- One of two equal skins, bonded either side of a 0.023 mm film, that make half the body of a jumping microrobot.
- Datum: body fold line, Y outward, X from the centre. Bare film must start at Y 0.3.
- A strip 1.1 wide passes through the body along X 0.
- The strip's anchor folds from a bar lying, when flat, at Y 6.0 to 6.5. Unfolded, it is 1.0 wide and reaches Y 9.03. The bar must be sprung from the body.
- A cold pull of 21.5 mN acts 0.5 mm below the spring's root and 1.3 mm below the bar. Release is wanted near 30 mN.
- A stop tab joins at X 2, Y 0.3 to 2.0.
- A V of 0.2 mm leg wire, its tip at Y 9.0, is glued on top at the body's end, Y 10. Proof load: 11.5 mN up, 29.5 mm from the fold line.
- 10 a year, used over water.

This skin has to be a stiff frame and a soft spring in one piece. It is phenolic laminate, 0.025 mm thick with 0.0125 mm of adhesive, laser cut while still part of a pinned panel.

The window is 1.3 mm wide, which leaves 0.1 mm each side of the strip. It widens to 2.1 mm beside the spring, where the rails are still 0.95 mm wide. There the proof load gives about 115 MPa, which needs a test. A 0.7 mm end bar closes the frame under the leg wire.

The spring is two beams, 3.4 × 0.12 mm, rooted at Y 2.6. With both skins at 18 GPa, EI is 0.30 N mm². The cold pull on a mean lever of 0.96 mm bends them 13°; the plate is drawn at 14°. The skin's real stiffness must be measured, and the beam width is trimmed to it in the release cut.

CAD program (CadQuery, mm):

```python
"""Upper frame plate."""

from math import radians
import cadquery as cq

GLASS = 0.025
ADHESIVE = 0.0125  # acrylic sheet, tacked to the glass and cut with it, so that the fold gaps stay free of glue
FILM = 0.023
HALF = 10
WIDTH = 4
WINDOW = 1.3
BAY_WIDTH = 2.1
END_BAR = 0.7
HINGE_GAP = 0.6  # bare film between the halves, made flat
BEAM_ROOT = 2.6
BEAM_LENGTH = 3.4
BEAM_WIDTH = 0.12  # the release cut trims it to suit the glass as measured
BEAM_BEND = 14  # under the pull of the cold actuator; the beams are made flat
CROSS_BAR = 0.5
SLIT = 0.2
PLATE = GLASS + ADHESIVE
PLATE_Z = FILM / 2
BEAM_R = BEAM_LENGTH / radians(BEAM_BEND)
BEAM_X = (WINDOW + BEAM_WIDTH) / 2
BAR_WIDTH = WINDOW + 2 * BEAM_WIDTH
BAY_LENGTH = BEAM_LENGTH + CROSS_BAR + SLIT


def frame_outline():
    """Two rails and the end bar, round a window that widens to a bay for the trigger."""
    return (
        cq.Sketch()
        .push([(0, (HALF + HINGE_GAP / 2) / 2)])
        .rect(WIDTH, HALF - HINGE_GAP / 2)
        .reset()
        .push([(0, (HALF - END_BAR) / 2)])
        .rect(WINDOW, HALF - END_BAR, mode="s")
        .reset()
        .push([(0, BEAM_ROOT + BAY_LENGTH / 2)])
        .rect(BAY_WIDTH, BAY_LENGTH, mode="s")
        .reset()
    )


def trigger_layer(z, thickness):
    """One layer of the two beams and their cross bar."""
    beams = (
        cq.Workplane("XZ", origin=(0, BEAM_ROOT, 0))
        .pushPoints([(-BEAM_X, z + thickness / 2), (BEAM_X, z + thickness / 2)])
        .rect(BEAM_WIDTH, thickness)
        .revolve(BEAM_BEND, (0, -BEAM_R), (-1, -BEAM_R))
    )
    bar = (
        cq.Workplane("XY", origin=(0, BEAM_ROOT, z))
        .box(BAR_WIDTH, CROSS_BAR, thickness, centered=(True, False, False))
        .rotate((0, BEAM_ROOT, -BEAM_R), (1, BEAM_ROOT, -BEAM_R), -BEAM_BEND)
    )
    return beams.union(bar)


plate = (
    cq.Workplane("XY", origin=(0, 0, PLATE_Z))
    .placeSketch(frame_outline())
    .extrude(PLATE)
    .union(trigger_layer(PLATE_Z, PLATE))
)

result = plate
```
